- Sprung contact that passes 100 A, and 15.8 kA peak in a fault, from a moving blade to a fixed casting.
- Datum: midway between two M4 screws, 10 mm apart, on a seat 30 mm wide that slopes 30° down outward.
- The blade's flat, upright face is 20 mm wide. It stands 40 mm out and is touched 60 mm below the datum, with about 50 N.
- A coil spring, 10 mm outside and 7.6 mm inside, pushes from behind with 40 N. It meets the part 29 mm out and 42 mm down, its axis rising outward at 30°.
- The contact follows the blade about 8 mm outward and yields about 2 mm inward.
- The blade slides on from outside at each closing.
- Outdoors under a hood; 20,000 a year.

This strip must conduct and spring at once. Beryllium copper does both: half of copper's conductivity and a yield of 720 MPa. At 30 × 1 mm it makes about 0.8 W at 100 A.

From the seat it bends 24.5° further down and runs 65 mm to a lip, where a 3 mm inside radius gives the blade a smooth crown. With the coil spring's help, the moment at the knee is 50 × 56 − 40 × 44 = 1,040 Nmm, or about 210 MPa.

The closed blade holds the leaf at 30° to its seat. Made to that shape, it would lie there unstrained, and the coil spring alone would press the blade with only about 25 N. So the die bends the knee by 24.5°, not 30°: the loose leaf's crown then stands about 5 mm further out, and closing the blade strains it to the 50 N.

A 2 mm slit splits the tip into two fingers. Each takes half of a fault current, which halves the total force that lifts them. Two ears, 16 mm long, stiffen the strip around the start of the slit. A pressed dimple, 1.2 mm deep, enters the coil spring and centres it.

Holes of 4.5 mm pass the screws. A progressive die makes all of this from hardened strip, and silver can go on the contacts and foot.

The part in build123d (millimetres):

```python
"""Upper leaf, loose, as the die makes it; the closed blade bends it 5.5° further.

The origin is at the knee, on the coil spring's side, and x runs along the leaf to the lip: on its seat, 54.5° down outward, and 60° when the blade is closed.
The brief's datum, between the screws, is at x = -7.1, z = -3.3.
"""

from math import cos, radians, sin
from build123d import *

LEAF_R, SPLIT_W = 3, 2
LEAF_HOLE = 4.5
LEAF_SCREW_PITCH = 10
EAR_L, EAR_H, EAR_CORNER, EAR_REACH = 16, 6, 2.5, 4.5
UPPER_W = 30
UPPER_T = 1
UPPER_LEAF_L = 65
UPPER_LIP = 6
UPPER_LIP_ANGLE = 60
UPPER_EAR = 47
UPPER_KNEE = 24.5  # loose: the closed blade strains the leaf to 30
UPPER_FOOT = 15
UPPER_SCREW = 8
UPPER_SPLIT = 52
SPRING_AT, DIMPLE_D, DIMPLE_H = 44, 5, 1.2


def along(point, length, angle):
    return point[0] + length * cos(radians(angle)), point[1] + length * sin(radians(angle))


LEAF_FOOT = Pos(0, 0, UPPER_T / 2) * Rot(0, -UPPER_KNEE, 0) * Pos(0, 0, -UPPER_T / 2)
PAIR = [Pos(0, y, 0) for y in (-LEAF_SCREW_PITCH / 2, LEAF_SCREW_PITCH / 2)]
DOWN = (Align.CENTER, Align.CENTER, Align.MAX)


def strip(middle, thickness, radius):
    """The edge view of bent sheet, from its middle line and inside radius."""
    with BuildSketch() as section:
        with BuildLine():
            FilletPolyline(*middle, radius=radius + thickness / 2)
        trace(line_width=thickness)
    return section.sketch


def ears(width, thickness):
    """Two stiffening ears, bent up from the edges of a leaf whose middle plane is z = 0."""
    y, top = width / 2 + EAR_REACH, EAR_H + thickness / 2
    with BuildPart() as part:
        with BuildSketch(Plane.YZ):
            add(strip([(-y, top), (-y, 0), (y, 0), (y, top)], thickness, LEAF_R))
        extrude(amount=EAR_L / 2, both=True)
        fillet(part.edges().filter_by(Axis.Y).group_by(Axis.Z)[-1], EAR_CORNER)
    return part.part


def slit():
    """Parts a leaf's tip in two fingers: sharing a fault current halves the force that lifts them"""
    with BuildPart() as part:
        with BuildSketch():
            SlotOverall(UPPER_LEAF_L, SPLIT_W, align=(Align.MIN, Align.CENTER))
        extrude(amount=2 * EAR_H, both=True)
    return part.part


knee, lip = (0, UPPER_T / 2), (UPPER_LEAF_L, UPPER_T / 2)
with BuildPart() as part:
    with BuildSketch(Plane.XZ):
        add(strip([along(knee, -UPPER_FOOT, UPPER_KNEE), knee, lip, along(lip, UPPER_LIP, -UPPER_LIP_ANGLE)], UPPER_T, LEAF_R))
    extrude(amount=UPPER_W / 2, both=True)
    add(Pos(UPPER_EAR, 0, UPPER_T / 2) * ears(UPPER_W, UPPER_T))
    add(Pos(UPPER_SPLIT, 0, 0) * slit(), mode=Mode.SUBTRACT)
    for z, mode in (0, Mode.ADD), (UPPER_T, Mode.SUBTRACT):  # a dimple centres the spring
        with Locations((SPRING_AT, 0, z)):
            Cone(DIMPLE_D / 2, DIMPLE_D / 2 + DIMPLE_H, DIMPLE_H, align=DOWN, mode=mode)
    with Locations(LEAF_FOOT * Pos(-UPPER_SCREW, 0)), Locations(*PAIR):
        Hole(LEAF_HOLE / 2)

result = part.part
```
